Half of a drone's camera head, on the tilt drive's side; a lid closes it at the middle plane, y = 0, and must come off for repair. Datum: the tilt axis in that plane; x forward, z up.

- The drive's face is at y = -20, with three M2 threads at 8 mm radius, 120° apart. A 9 mm hollow spindle head stands 1 mm proud and passes the leads.
- A plate, 36 mm across, 29 high and 2 thick, stands at x = -17 to -15, centred at z = -2. It carries the camera's roll motor.
- A 3 mm wide lug on the camera sweeps to 15.8 mm radius about the line z = -2, at x = 0.5 to 6.5. Stop it 37° to 45° from upright, towards this half.
- Lens hood: 21 mm neck on that line, x = 28.1 to 30, with wider rims at both ends.
- Video board: 24 x 36 x 1 mm, centred at x = 6, underside z = -23.
- Spray; 150 a year.

The shell has to locate four things without a pile of small brackets. Sintered PA12 can grow each seat on the inside of a thin wall, and 150 a year would not repay a mould.

The profile wraps closely round the contents: 57 mm long and 43.5 mm high, with 1.5 mm walls. The side on the drive is 2 mm thick, because it carries the load through three screw holes. A 9.4 mm opening clears the spindle's head.

Ribs form a 2.5 mm slot for the motor plate and a 1.5 mm slot for the video board. Both slide in from the open side, and the lid traps them. The front edge has half of a 21.5 mm hole, so the hood's neck is caught between the two halves.

A block at x = 3 to 7 has a face that meets the roll lug at 40°. Three 7 mm posts with 1.7 mm pilots take the lid's tapping screws, so the head can be opened again.

Neutral-cure silicone keeps spray out, because the shell meets the lid on a plain edge 1.5 mm wide, with no lip or gasket, and the hood's neck has a gap of 0.25 mm all round. A 1 mm bead goes round the neck before the hood is laid in the shell, as its rims then cover the gap. Beads of 0.5 mm go on the drive's face, outside its three screws, before the shell is screwed on, and along the whole edge and round the pilot on each post's end, where spray could creep in past the lid's screw, before the lid closes.

These are thin because a bead that is all pressed out to one side swells by 0.7 of its width. That is 0.35 mm here. A 1 mm bead would swell 0.7 mm and reach the roll lug, which passes 0.7 mm under the roof at the open edge; the yoke, too, is only 0.8 mm from the side on the drive. The silicone cures for a day before the head meets spray. It peels off for repair, and fresh beads go on before the lid closes again.

The model, in FreeCAD:

```python
"""Camera shell."""

import math
import FreeCAD as App
import Part
from FreeCAD import Vector


def sin(angle):
    return math.sin(math.radians(angle))


def cos(angle):
    return math.cos(math.radians(angle))


def polar(radius, *angles):
    return [(radius * cos(a), radius * sin(a)) for a in angles]


M2_FREE = 2.4
PILOT, BOSS_D = 1.7, 5.6
WALL = 1.5
PRINT_PLAY = 0.25
DRIVE_H = 15.5
DRIVE_OUTPUT = polar(8, 90, 210, 330)
DRIVE_WALL = 2
SPINDLE_HEAD = 9
HEAD_HALF = 20
HEAD = [(-27, -7, 4), (-22, -23, 6), (-13, -27.5, 8), (20, -27.5, 8), (30, -20, 4), (30, 11.5, 2), (19, 16, 6), (-21, 16, 4)]
HEAD_PADS, HEAD_PAD_HALF = [((-28.2, -25), (-10.5, -7.5)), ((-10, -1), (-28.7, -27))], 14
HEAD_NOTCH, HEAD_NOTCH_D = (24.9, -24.3), 3
HEAD_SCREWS = [(-14, -23.3), (24, -19), (19, 11.3)]
LENS_DROP, ROLL_X, HEAD_FRONT = -2, -15, 30
ROLL_PLATE_H = 29
ROLL_LUG_R, ROLL_LUG_W, ROLL_STOP, ROLL_CORNER = 15.8, 3, 40, 10  # the lug meets a block in each shell at that angle
VIDEO_X, VIDEO_Z, VIDEO_L = 6, -23, 24
HOOD_NECK = 21
ALONG_X, ALONG_Y = Vector(1, 0, 0), Vector(0, 1, 0)


def posts(d, y0, y1, places=((0, 0),)):
    """Round bosses or holes from y0 to y1, at places (x, z)."""
    return [Part.makeCylinder(d / 2, abs(y1 - y0), Vector(x, min(y0, y1), z), ALONG_Y) for x, z in places]


def block(xs, ys, zs):
    """A rectangular pad or pocket."""
    return Part.makeBox(*(abs(b - a) for a, b in (xs, ys, zs)), Vector(min(xs), min(ys), min(zs)))


def about(half):
    return -half, half


def outline(corners, inset=0):
    """A face in the XZ plane through corners (x, z, radius), drawn in by inset."""
    points = [Vector(x, 0, z) for x, z, radius in corners]
    arcs = []
    for i, (x, z, radius) in enumerate(corners):
        corner = points[i]
        back = (points[i - 1] - corner).normalize()
        ahead = (points[(i + 1) % len(points)] - corner).normalize()
        half = back.getAngle(ahead) / 2
        inward = (back + ahead).normalize()
        centre = corner + inward * (radius / math.sin(half))
        reach = radius / math.tan(half)
        scale = (radius - inset) / radius
        start = centre + (corner + back * reach - centre) * scale
        end = centre + (corner + ahead * reach - centre) * scale
        arcs.append((start, centre - inward * (radius - inset), end))
    edges = []
    for i, (start, middle, end) in enumerate(arcs):
        edges.append(Part.Arc(start, middle, end).toShape())
        edges.append(Part.LineSegment(end, arcs[(i + 1) % len(arcs)][0]).toShape())
    return Part.Face(Part.Wire(edges))


inner = HEAD_HALF - DRIVE_WALL
stop = (ROLL_X + DRIVE_H + 2.5, ROLL_X + DRIVE_H + 6.5)

hollow = outline(HEAD, WALL).extrude(Vector(0, -inner, 0))
# the wall keeps its thickness behind the notch
hollow = hollow.cut(posts(HEAD_NOTCH_D + 2 * WALL, -HEAD_HALF, 1, [HEAD_NOTCH]))

shell = outline(HEAD).extrude(Vector(0, -HEAD_HALF, 0))
shell = shell.makeChamfer(1.2, [e for e in shell.Edges if e.CenterOfMass.y < -HEAD_HALF + 0.01])
shell = shell.fuse([block(xs, (0, -HEAD_PAD_HALF), zs) for xs, zs in HEAD_PADS]).removeSplitter()
shell = shell.cut(posts(HEAD_NOTCH_D, 0, -HEAD_HALF, [HEAD_NOTCH]))
shell = shell.cut(hollow)

bosses = posts(BOSS_D + 1.4, 0, -inner, HEAD_SCREWS)
bosses += [
    block((ROLL_X - DRIVE_WALL - 1.7, ROLL_X + 1.7), (-(inner - 2.5), -inner), (LENS_DROP - ROLL_PLATE_H / 2 - 1.5, LENS_DROP + ROLL_PLATE_H / 2 + 1.5)),
    block((VIDEO_X - VIDEO_L / 2 - 1.5, VIDEO_X + VIDEO_L / 2 + 1.5), (-(inner - 2), -inner), (VIDEO_Z - 1.5, VIDEO_Z + 2.7)),
    block(stop, (-ROLL_CORNER, -inner), (LENS_DROP + ROLL_CORNER, HEAD[-1][1] - 1)),
]
shell = shell.fuse(bosses).removeSplitter()

roll_groove = block((ROLL_X - DRIVE_WALL - PRINT_PLAY, ROLL_X + PRINT_PLAY), about(inner), about(ROLL_PLATE_H / 2 + PRINT_PLAY))
roll_groove.translate(Vector(0, 0, LENS_DROP))
lug = block(stop, about(ROLL_LUG_W / 2), (ROLL_CORNER, ROLL_LUG_R + 0.5))
lug.rotate(Vector(0, 0, 0), ALONG_X, ROLL_STOP)
lug.translate(Vector(0, 0, LENS_DROP))
video_groove = block(about(VIDEO_L / 2 + PRINT_PLAY), about(inner), (-PRINT_PLAY, 1 + PRINT_PLAY))
video_groove.translate(Vector(VIDEO_X, 0, VIDEO_Z))
cuts = [
    roll_groove,
    lug,
    video_groove,
    Part.makeCylinder(HOOD_NECK / 2 + PRINT_PLAY, 4, Vector(HEAD_FRONT - 3, 0, LENS_DROP), ALONG_X),  # silicone fills the play round the neck
    Part.makeCylinder(23.6 / 2, HEAD_FRONT - WALL - 26, Vector(26, 0, LENS_DROP), ALONG_X),
]
cuts += posts(PILOT, -8.5, 0, HEAD_SCREWS)
cuts += posts(SPINDLE_HEAD + 0.4, -HEAD_HALF, -inner)
cuts += posts(M2_FREE, -HEAD_HALF, -inner, DRIVE_OUTPUT)
for tool in cuts:
    shell = shell.cut(tool)

result = shell.removeSplitter()
Part.show(result)
```
